We need the first pinion of a tiny servo's gear train. It sits on a motor shaft of 0.6 mm whose top 1.3 mm is knurled, 0.68 over the ribs. Heights count from the deck: the shaft ends at z 2.0, and the motor's nose, 2.1 across, at z −0.1.

It drives a wheel of 31 teeth at 3.1:1, module 0.15, 20° pressure angle, 4.85 over the tips. The wheel's axis is 3.1 mm away and its teeth lie between z 1.0 and 1.7. The wheel's profile will be shifted to suit yours and leave 0.03 backlash. Nothing stands over the pinion below z 2.5.

It turns at 32,000 rpm in work and 52,000 unloaded, and passes 0.25 mN m at stall. It runs in grease, indoors. Motor and pinion go up together through a 2.12 hole in the deck. Yearly need: 300,000.

Ten teeth of module 0.15 leave little rim round the shaft, and that decides the profile. A shift of 0.5 is above the 0.42 that avoids undercut at 20°, and it lifts the root. With a 0.58 bore, the wall under the tooth gaps is 0.33 mm, which PA6 can still fill. The tips are 1.94 across. The roots clear the wheel's tips by 0.35 modules, so the pair still turns if the centres lie a little close.

The bore is pressed on the plain shaft by 0.02, and the knurl bites in above that, which is ample for 0.25 mN m.

The pinion is 1.8 high, from z 0.3 to 2.1, and covers the whole wheel. A collar, 2.0 × 0.3, at its foot passes the deck's hole and gives the injection gate a face away from the teeth. The gate scar has 0.4 mm of room over the motor's nose.

The model, in FreeCAD:

```python
"""Motor pinion. z = 0 is its foot, which stands 0.3 above the deck."""

import math
import FreeCAD as App
import Part
from FreeCAD import Vector

lead_in = 0.15
module = 0.15
pinion_teeth = 10
centres = 3.1
pressure_angle = 20
pinion_shift = 0.5
pinion_d = 1.94
wheel_d = 4.85
root_clearance = 0.35


def step(start, length, angle):
    return start + Vector(length * math.cos(math.radians(angle)), length * math.sin(math.radians(angle)), 0)


pinion_h = 1.8
collar_d = 2
collar_h = 0.3
pin_press = 0.02
motor_shaft_d = 0.6


def bore(d, depth, mouth=lead_in):
    """A hole that runs up from z = 0, with a lead-in at its mouth."""
    hole = Part.makeCylinder(d / 2, depth)
    return hole.fuse(Part.makeCone(d / 2 + mouth, d / 2, mouth)).removeSplitter()


def involute(angle):
    return math.tan(angle) - angle


def teeth_outline(teeth, shift, tip_d, mate_d):
    """Involute teeth, the first on +x. Each root is one arc, tangent to both flanks, that clears the tips of the mate."""
    angle = math.radians(pressure_angle)
    base_r = module * teeth / 2 * math.cos(angle)
    root_r = centres - mate_d / 2 - root_clearance * module

    def roll(r):
        return math.acos(min(1, base_r / r))

    def half_tooth(r):
        return (math.pi / 2 + 2 * shift * math.tan(angle)) / teeth + involute(angle) - involute(roll(r))

    def flank(r, side, tooth=0):
        return step(Vector(0, 0, 0), r, 360 * tooth / teeth + side * math.degrees(half_tooth(r)))

    foot_r = root_r  # where the root's arc leaves the flank
    for _ in range(30):
        half_gap = math.pi / teeth - half_tooth(foot_r)
        lean = half_gap + roll(foot_r)
        bottom_r = foot_r * (math.cos(half_gap) - math.sin(half_gap) * (1 - math.sin(lean)) / math.cos(lean))
        foot_r += (root_r - bottom_r) / 2
    radii = [base_r / math.cos(roll(foot_r) + (roll(tip_d / 2) - roll(foot_r)) * k / 8) for k in range(9)]
    tooth = []
    for side in (-1, 1):
        curve = Part.BSplineCurve()
        curve.interpolate([flank(r, side) for r in radii])
        tooth.append(curve.toShape())
        if foot_r < base_r:
            tooth.append(Part.LineSegment(flank(foot_r, side), flank(base_r, side)).toShape())
    tooth.append(Part.LineSegment(flank(tip_d / 2, -1), flank(tip_d / 2, 1)).toShape())
    root_middle = step(Vector(0, 0, 0), root_r, 180 / teeth)
    tooth.append(Part.Arc(flank(foot_r, 1), root_middle, flank(foot_r, -1, 1)).toShape())
    edges = [edge.rotated(Vector(0, 0, 0), Vector(0, 0, 1), 360 * k / teeth) for k in range(teeth) for edge in tooth]
    return Part.Face(Part.Wire(Part.sortEdges(edges)[0]))


outline = teeth_outline(pinion_teeth, pinion_shift, pinion_d, wheel_d)
pinion = outline.extrude(Vector(0, 0, pinion_h))
pinion = pinion.fuse(Part.makeCylinder(collar_d / 2, collar_h)).removeSplitter()
pinion = pinion.cut(bore(motor_shaft_d - pin_press, pinion_h, lead_in / 3))

result = pinion
Part.show(result)
```
